The output of a robot joint: it takes torque from the gear and passes it to the next link. Datum: the housing's open face; plus is into the joint.

- Bearing inner ring: bore 120 mm, face at 4 mm, 12 M8 threads on 134 mm. Touch it only within 150 mm; the ring outside stands still.
- Gear cup: boss 72 mm, bore 36 mm, face at 8 mm behind a 0.2 mm friction shim, 8 M12 threads on 54 mm.
- Cable tube: 24 mm, on the axis.
- Next link's neck: bore 180 mm, end at −2 mm, 24 radial M5 countersunk holes at −11 mm, first 7.5° from a 4 mm dowel's notch at −6.5 mm.
- A sliding ring, bore 187.2 mm, fills the seam.
- The housing's bore is 190 mm, and nothing may rub on it.
- At one joint an earth screw and a cable post, both M4, need a place on the outer side.
- Torque 756 N·m lasting, 1,147 peak.
- 1,200 a year.

The cup's small screw circle governs: 1,147 N·m at 27 mm radius is 42 kN of friction. Eight M12 screws must be tight. At 40 kN each, an 18 mm head over a 13.5 mm hole presses with 360 MPa. 6061 yields near 275, so I take 7075-T6 and turn it from bar.

Bearing, cup and tube are centred by steps cut on one axis: a 120 mm pilot, a 36 mm nose and a 24 mm bore. The plate is 10 mm thick at the bearing's screws and 13.8 mm at the cup's. Beyond 150 mm it steps back by 1 mm, clear of the standing ring.

On the outer side an 18 mm long spigot, 12 mm thick, carries the 24 M5 threads. They lie 0.1 mm nearer the collar than the neck's holes, so the screws draw the neck tight. The collar is 187 mm across, inside the sliding ring, and stops 0.4 mm short of the housing's face. Two blind M4 threads take earth screw and post; every flange has them, so there is one version.

The model, in FreeCAD:

```python
"""Large output flange."""

import FreeCAD as App
import Part
from FreeCAD import Vector

SEAM_GAP = 2
RUN_GAP = 0.4
BAND_T = 2
PILOT_FIT = 0.015
SEAM_FIT = 0.1
SEAM_AT, SEAM_DRAW = 9, 0.1
RELIEF = 0.5
LEAD_IN = 0.5
SHIM_T = 0.2
KEY_D = 4
KEY_AT = 4.5
KEY_DEPTH = 5
PITCH = {2: 0.4, 2.5: 0.45, 3: 0.5, 4: 0.7, 5: 0.8, 6: 1, 8: 1.25, 10: 1.5, 12: 1.75}
CLEAR = {2.5: 2.9, 3: 3.4, 4: 4.5, 5: 5.5, 6: 6.6, 8: 9, 10: 11, 12: 13.5}


class Bolts:
    """A circle of screws."""
    def __init__(self, count, m, circle, start=0):
        self.m = m
        self.circle = circle
        self.angles = [start + 360 * k / count for k in range(count)]


EARTH_SCREW = Bolts(1, 4, 94, 90)
EARTH_THREAD = 8.5
TIE_PILLAR = Bolts(1, 4, EARTH_SCREW.circle, -12)  # holds the base loom

tube_seal_bore = 25
radius = 99
spigot_d = 180
spigot = 18
seam_screws = Bolts(24, 5, 194, 7.5)
flange_rim = 12
flange_face = 6
sink = 4
bearing_bore, bearing_d = 120, 190
land_d = 150  # the flange bears on the inner ring within this diameter
flange_screws = Bolts(12, 8, 134)
boss_bore = 36
boss_z = 8
cup_screws = Bolts(8, 12, 54)

band_r = radius - BAND_T
collar_r = (spigot_d / 2 + band_r) / 2
hub_z = boss_z - SHIM_T

X, Y, Z = Vector(1, 0, 0), Vector(0, 1, 0), Vector(0, 0, 1)


def axial(bolts, z, down=False):
    """Places on a screw circle; their heads look up, or down."""
    seat = App.Placement(Vector(bolts.circle / 2, 0, z), App.Rotation(X, 180 if down else 0))
    return [App.Placement(Vector(), App.Rotation(Z, a)) * seat for a in bolts.angles]


def spoke(r, angle, z):
    """A place that looks outward from the axis."""
    return App.Placement(Vector(), App.Rotation(Z, angle)) * App.Placement(Vector(r, 0, z), App.Rotation(Y, 90))


def half_section(*corners):
    """Section of a round piece from corners (r, z). A third number chamfers the corner."""
    ends = [Vector(c[0], 0, c[1]) for c in corners]
    points = []
    for i, c in enumerate(corners):
        if len(c) == 3:
            for other in (ends[i - 1], ends[(i + 1) % len(ends)]):
                points.append(ends[i] + (other - ends[i]).normalize() * c[2])
        else:
            points.append(ends[i])
    return Part.Face(Part.makePolygon(points + points[:1]))


def turned(section):
    return section.revolve(Vector(), Z, 360)


def tapped_hole(m, depth):
    """A blind thread, with the tap drill two pitches deeper."""
    core, floor = (m - PITCH[m]) / 2, -depth - 2 * PITCH[m]
    return turned(half_section((0, 0), (0, floor - 0.6 * core), (core, floor), (core, -depth), (m / 2, -depth), (m / 2, 0)))


def plain_hole(d, depth):
    return Part.makeCylinder(d / 2, depth, Vector(0, 0, -depth))


def reamed_hole(d, depth):
    pilot = d / 2 - 0.1
    return turned(half_section((0, 0), (0, -depth - 0.6 - 0.6 * pilot), (pilot, -depth - 0.6), (pilot, -depth), (d / 2, -depth), (d / 2, 0)))


def drill(piece, hole, places):
    """Cuts a hole at each place in the piece."""
    return piece.cut([hole.transformed(place.toMatrix()) for place in places])


def cut_spigot(piece):
    """Male half of a seam: radial threads and the dowel's hole"""
    r = spigot_d / 2
    threads = [spoke(r, a, SEAM_DRAW - SEAM_GAP - SEAM_AT) for a in seam_screws.angles]
    piece = drill(piece, plain_hole(seam_screws.m, flange_rim + 1), threads)
    return drill(piece, reamed_hole(KEY_D, KEY_DEPTH), [spoke(r, 0, -SEAM_GAP - KEY_AT)])


def spigot_corners():
    """From the bore of a seam's spigot round to the face of its collar."""
    r, end = (spigot_d - SEAM_FIT) / 2, -SEAM_GAP - spigot
    return (spigot_d / 2 - flange_rim, end, LEAD_IN), (r, end, 1), (r, -SEAM_GAP)


def hub_corners():
    """The side of an output flange that carries the bearing's inner ring, the cup and the cable tube."""
    back, pilot, nose = bearing_d / 2 - 5, (bearing_bore - PILOT_FIT) / 2, (boss_bore - PILOT_FIT) / 2
    bore, land, low = (tube_seal_bore - 1) / 2, land_d / 2, sink - 2 * RELIEF
    return ((back, -RUN_GAP), (back, low), (land, low), (land, sink), (pilot, sink), (pilot, hub_z, LEAD_IN), (nose, hub_z),
            (nose, boss_z + 4, 0.3), (bore, boss_z + 4, 0.3), (bore, -flange_face))


def cut_hub(piece):
    for bolts, z in ((flange_screws, sink), (cup_screws, hub_z)):
        piece = drill(piece, plain_hole(CLEAR[bolts.m], z + flange_face), axial(bolts, z))
    return piece


def output_flange_section():
    return half_section(*spigot_corners(), (collar_r, -SEAM_GAP), (collar_r, -RUN_GAP), *hub_corners(),
                        (spigot_d / 2 - flange_rim, -flange_face))


piece = turned(output_flange_section())
piece = cut_hub(piece)
piece = cut_spigot(piece)
for bolts in (EARTH_SCREW, TIE_PILLAR):
    piece = drill(piece, tapped_hole(bolts.m, EARTH_THREAD), axial(bolts, -flange_face, down=True))

result = piece
Part.show(result)
```
